Design the seal for one upright front flange of an outdoor steel box; each box has two, so 6,000 a year. The flange is 25 mm wide and 914 high. A flat cover closes on it and is stopped 3.5 in front by the round heads of four rivet nuts, 13 in diameter. Seen from the flange's middle, the heads sit 1.5 toward the outside, at heights of -410.5, -138.5, 133.5 and 405.5. Another seal, 25 wide, runs across the whole top of the box. Rain and dust must stay out, and the thin cover can't bear a hard squeeze.

The gap is fixed at 3.5, so the thickness sets the squeeze: 5 mm foam is pressed by 30%. Soft closed-cell foam gives about 10 kPa there, or 25 × 889 × 0.01 = 222 N over the strip, which a screwed sheet cover can bear.

It is cut from self-adhesive sheet on a steel-rule die, a cheap tool that makes outline and holes together. The two flanges need mirror images, so for one of them the sheet is cut with its adhesive side the other way up.

The strip fills the flange's width. The four holes are 14 across, so the foam clears the heads by 0.5 all round and isn't trapped under the stop. That leaves 4 of foam outside each head and 7 inside.

Its upper end stops 25 short of the box's top, under the seal that crosses there. The butt joint is then roofed over, and no water stands on it.

The model, in OpenSCAD:

```openscad
// Side seal. It ends under the top seal, so that no water stands on the butt joint.

$fn = 96;

BOX_W = 508;
BOX_H = 914;
BOX_Y = 2.5;
BOX_FLANGE = 25;
SEAL_T = 5;
SCREW_X = 243;
SCREW_PITCH = 272;
SCREW_ROWS = [for (k = [0:3]) (k - 1.5) * SCREW_PITCH];
RIVET_NUT_HEAD = 13;
eps = 0.01;

module holes(points, d, depth) {
    for (p = points)
        translate([p[0], p[1], -eps])
            cylinder(d = d, h = depth + 2 * eps);
}

module seal() {
    difference() {
        translate([-BOX_FLANGE / 2, -BOX_H / 2, 0])
            cube([BOX_FLANGE, BOX_H - BOX_FLANGE, SEAL_T]);
        holes([for (y = SCREW_ROWS) [SCREW_X - (BOX_W - BOX_FLANGE) / 2, y - BOX_Y]],
              RIVET_NUT_HEAD + 1, SEAL_T);
    }
}

seal();
```
